When a pool robot's pump stops, dirt must not fall back out of the basket through the inlet in its floor. The flat seat round that inlet reaches from x −7 to 34 and y ±68, measured from the middle of the fixing line; the opening runs from x 10.5 to 29.5 and y ±63. On the fixing line stand a 4.5 mm peg at y 0 and two collars, 5.8 mm wide and 1.25 high, at y ±34, on which a clamping strip 9.5 mm wide comes to rest. Upward flow of 10 m³/h in chlorinated water must open the part by about 65° thousands of times; 40,000 are needed a year.

A flap that bends needs no hinge pin for sand to jam. EPDM withstands chlorinated water and stays flexible, and as it is denser than water the flap sinks shut when the flow stops.

It is die cut from 1.5 mm sheet, 40 × 134 mm, with 4 mm corners. It covers the opening with 4 mm to spare at both ends and 4.5 mm at its free edge, and stays inside the seat.

Three holes, each 0.2 mm larger than the peg or collar it fits, place it. The collars are 1.25 mm high, so the strip squeezes the rubber by (1.5 − 1.25) / 1.5 = 17%. That grips it round both collars, and a tight screw cannot crush it. More than about 20 mm from a collar the plastic strip bows, and only keeps the flap from lifting. From the strip's edge about 29 mm is free to bend, a lever long enough for the flow to lift.

The part in build123d (millimetres):

```python
"""Intake flap."""

from build123d import *

THROAT_WIDTH = 126
FLAP_THICK, FLAP_MARGIN = 1.5, 6  # the flap reaches so far behind the fixing line
KEEPER_SCREWS = (-34, 34)
COLLAR_D = 5.8
PEG_D = 4.5
INTAKE_FLAP = (40, THROAT_WIDTH + 8)  # length, width


def flap(length, width):
    """A rubber flap along X from its peg and collars."""
    with BuildPart() as sheet:
        with BuildSketch():
            with Locations((length / 2 - FLAP_MARGIN, 0)):
                RectangleRounded(length, width, 4)
            Circle((PEG_D + 0.2) / 2, mode=Mode.SUBTRACT)
            with Locations(*[(0, y) for y in KEEPER_SCREWS]):
                Circle((COLLAR_D + 0.2) / 2, mode=Mode.SUBTRACT)
        extrude(amount=FLAP_THICK)
    return sheet.part


result = flap(*INTAKE_FLAP)
```
